Please design the rear arm of a 3.5-inch quadcopter: 1,000 a year, left and right. It is clamped flat between two plates and carries a 17 g motor that lifts with 6 N.

Put the origin at the M2 stud that also holds the flight controller, with x towards the motor, in mm. The motor axis is at x = 68. A second M2 screw passes at (6.5, 0) and an M2.5 screw at (3.9, 7.9). Some controllers add an M2 screw at (-3.9, -0.3). A video unit may have an M1.6 screw at (10.2, 11.7), whose head, about 3 mm across, lies level with the arm. The plates grip the arm out to x = 11.1.

The motor is up to 25 mm across, with M2 screws on a 9 or 12 mm circle and a shaft end that needs a 4 mm hole. A pilot must be able to pull out a broken arm while the stud and the controller's screws stay in place. We can't work carbon fibre, and aluminium would be too heavy.

Bending at the plates' edge settles the section. The lever is 68 - 11.1 = 56.9 mm, so 6 N gives 341 N mm. Phenolic laminate 4 mm thick and 9.9 mm wide there sees 341 / 25.6 = 13 MPa, a tenth of its strength. Towards the motor the arm tapers to 8 mm.

The root is a fork open to the rear, 5 mm wide at its mouth and 2.3 mm at the stud. It passes both the stud and the extra controller screw, so the arm draws out once its other two screws are gone and the stud, which still clamps the plates, is eased. A lobe on one side takes the M2.5 screw. It reaches y = 10.4, some 0.2 mm into the path of the video unit's screw head, but the fork's play lets the arm swing past.

Four slots, 2.2 mm wide, cover both motor circles round a 4.5 mm shaft hole. The tip runs 17.4 mm past the motor axis, 4.9 mm beyond the bell, and takes a knock before the bell does. An oval hole lightens it.

Both faces are chamfered alike, so one routed outline serves left and, turned over, right.

The part in build123d (millimetres):

```python
"""Rear arm."""

import math
from build123d import *

ARM_T = 4
CORNER_R = 1.2
M2_CLEAR = 2.2
M25_CLEAR = 2.7
FRONT_MOTOR_X = 38.5
REAR_MOTOR_X = FRONT_MOTOR_X - 96
MOTOR_Y = 64
WIDE_PATTERN = 25.5
STUD = WIDE_PATTERN / 2
MID_POST = (-21.25, 10.5)
REAR_ARM_L = math.dist((-STUD, STUD), (REAR_MOTOR_X, MOTOR_Y))
REAR_ARM_ANGLE = math.degrees(math.atan2(MOTOR_Y - STUD, REAR_MOTOR_X + STUD))
CLAMP_PITCH = 6.5
ARM_CHAMFER = 0.5
ROOT_W = 10
ROOT_L = 11.5
FORK_W = 5  # the fork passes the stud and the extra controller screw, so that an arm draws out alone
FORK_SEAT_W, FORK_SEAT_R, FORK_SEAT_L = 2.3, 1.1, 1
FORK_THROAT = 2.9
REAR_LOBE = [(9, ROOT_W / 2), (6.2, 10.4), (2, 10.4), (-3, ROOT_W / 2)]  # swings past the video unit's screw head
PAD_SIDE = [(-7.6, 4, 5.5), (-4.7, 7.7, 1), (-2.9, 7.7, 0.8), (-2, 6.6), (2, 6.6), (2.9, 7.7, 0.8), (5.8, 7.7, 1.5)]
PAD_TIP = (20.2, 0, 2.5)
MOTOR_CIRCLES = (9, 12)  # M2 bolt circles of 14xx to 20xx motors
MOTOR_SLOT_W = 2.2
SHAFT_HOLE_D = 4.5
TIP_HOLE_X = 10.1
TIP_HOLE = (6.9, 4.5)


def mirrored(corners):
    """The same corners on the right side, in the opposite order."""
    return [(x, -y, *radius) for x, y, *radius in reversed(corners)]


def rounded(corners, radius=CORNER_R):
    """A sketch through the corners, each rounded by its own radius or by the general one."""
    points = [corner[:2] for corner in corners]
    area = sum(x0 * y1 - x1 * y0 for (x0, y0), (x1, y1) in zip(points, points[1:] + points[:1]))
    with BuildSketch() as sketch:
        Polygon(*(points if area > 0 else points[::-1]), align=None)
        for x, y, *own in corners:
            if r := own[0] if own else radius:
                fillet(sketch.vertices().sort_by_distance((x, y, 0))[0], r)
    return sketch.sketch


def rim(part, end):
    """The outer edges of a flat piece's lower (0) or upper (-1) face."""
    return part.faces().sort_by(Axis.Z)[end].outer_wire().edges()


def both_rims(part):
    return rim(part, 0) + rim(part, -1)


length = REAR_ARM_L
angle = REAR_ARM_ANGLE
stud = (-STUD, STUD)
lobe = REAR_LOBE
body_screw = MID_POST

screw = (Vector(body_screw) - Vector(stud)).rotate(Axis.Z, -angle)
side = math.copysign(1, screw.Y)
pad = [(length + x, *rest) for x, *rest in PAD_SIDE]
tine = [(FORK_SEAT_W / 2, FORK_SEAT_W / 2, FORK_SEAT_R), (-FORK_SEAT_L, FORK_SEAT_W / 2), (-FORK_THROAT, FORK_W / 2),
        (-ROOT_L, FORK_W / 2), (-ROOT_L, ROOT_W / 2)]
corners = [*tine, *reversed(lobe), *pad, (length + PAD_TIP[0], *PAD_TIP[1:]), *mirrored([*tine, (lobe[0][0], ROOT_W / 2, 0), *pad])]
with BuildPart() as piece:
    with BuildSketch():
        add(rounded(corners if side > 0 else mirrored(corners)))
        with Locations((length, 0)):
            with PolarLocations(sum(MOTOR_CIRCLES) / 4, 4, start_angle=45):
                SlotCenterToCenter((MOTOR_CIRCLES[1] - MOTOR_CIRCLES[0]) / 2, MOTOR_SLOT_W, mode=Mode.SUBTRACT)
        with Locations((length + TIP_HOLE_X, 0)):
            Ellipse(TIP_HOLE[0] / 2, TIP_HOLE[1] / 2, mode=Mode.SUBTRACT)
    extrude(amount=ARM_T)
    chamfer(both_rims(piece), ARM_CHAMFER)
    with Locations((length, 0)):
        Hole(SHAFT_HOLE_D / 2)
    with Locations((CLAMP_PITCH, 0)):
        Hole(M2_CLEAR / 2)
    with Locations(screw):
        Hole(M25_CLEAR / 2)

result = piece.part
```
